- Takes one tine of a forklift, so that a robot can be lifted by two such pockets.
- Datum: the tine's centreline seen from above, and the top of the steel foot that the pocket is fixed to.
- Tine: 150 wide, 60 thick; it may stand anywhere across the pocket.
- Foot: 25 thick, 150 long along the tine. Across it, the foot reaches 85 outward and 185 inward.
- An eye bolt stands on the foot, 140 inward. Its ring is 68 across and lies across the tine.
- Load: half of 1,289 kg in a 2 g jolt, 12.6 kN upward from the tine.
- Stays on the robot in a paint shop. 3,000 a year.

Standard rectangular hollow section already has the shape, so the pocket is a 150 mm length sawn from 200 × 100 × 6 mm S235. It needs no bending, and it welds to the foot. Inside it is 188 × 88 mm, which leaves the tine 38 mm sideways and 28 mm in height. On the inward side it stays 6 mm clear of the eye bolt's ring.

The tine lifts against the top wall. The worst case is a tine pushed against one side, with half the load, 6.3 kN, on its other edge, 41 mm from the far wall's middle. Even if the corners gave no support, the top wall would see 204 N m on 900 mm³, or 226 MPa. S235 just bears that, so I go no thinner.

The part in build123d (millimetres):

```python
"""Fork pocket. The tine runs along x; the origin is the middle of the pocket, 50 above the top of the foot."""

from math import radians, tan
from build123d import *

ARM = 1075
DRAFT = 1  # degrees, on patterns and in core boxes
LEAN = tan(radians(DRAFT))


def corners(w, h, centre=(0, 0)):
    return [(centre[0] + u * w / 2, centre[1] + v * h / 2) for u, v in ((1, 1), (-1, 1), (-1, -1), (1, -1))]


POCKET = (150, 200, 100)
POCKET_WALL = 6
X, Y, Z = Vector(1, 0, 0), Vector(0, 1, 0), Vector(0, 0, 1)


def outline(points, plane=Plane.XY):
    """A sketch through points (u, v), or (u, v, radius) at a rounded corner."""
    with BuildSketch(plane) as sketch:
        Polygon(*[p[:2] for p in points], align=None)
        for u, v, radius in (p for p in points if len(p) == 3):
            fillet(sketch.vertices().sort_by_distance((u, v, 0))[0], radius)
    return sketch.sketch


def across(axis, at):
    """The sketch plane across an axis: (y, z) for x, (x, z) for y, (x, y) for z."""
    return {"x": Plane.YZ.offset(at), "y": Plane.XZ.offset(-at), "z": Plane.XY.offset(at)}[axis]


def prism(axis, points, start, end, edge=0, taper=0, mode=Mode.ADD, parting=None):
    """With a parting plane it has draft both ways from there: on its sides if it stands along the pull, else on its two ends."""
    way = {"x": X, "y": Y, "z": Z}[axis]
    upright = parting is not None and abs(parting.z_dir.dot(way)) > 0.9
    level = min(max(parting.origin.dot(way), start), end) if upright else start
    with BuildPart() as solid:
        section = outline(points, across(axis, level)).face()
        for length in {start - level, end - level} - {0}:
            extrude(section if section.normal_at().dot(way) * length > 0 else -section, abs(length), taper=taper or DRAFT * upright)
        if parting is not None and not upright:
            side, middle, reach = Plane(parting.z_dir * parting.origin.dot(parting.z_dir), way, way.cross(parting.z_dir)), (start + end) / 2, (end - start) / 2 / LEAN
            extrude(outline([(start, 0), (middle, -reach), (end, 0), (middle, reach)], side), ARM, both=True, mode=Mode.INTERSECT)
        if edge:
            ends = [f.edges() for f in solid.faces() if abs(f.normal_at().dot(way)) > 0.99]
            fillet([e for e in solid.edges() if sum(e in rim for rim in ends) == 1], edge)
    add(solid.part, mode=mode)


def rounded(w, h, radius, centre=(0, 0)):
    return [(*p, radius) for p in corners(w, h, centre)]


length, w, h = POCKET
with BuildPart() as pocket:
    prism("x", rounded(w, h, 2 * POCKET_WALL), -length / 2, length / 2)
    prism("x", rounded(w - 2 * POCKET_WALL, h - 2 * POCKET_WALL, POCKET_WALL), -length / 2, length / 2, mode=Mode.SUBTRACT)

result = pocket.part
```
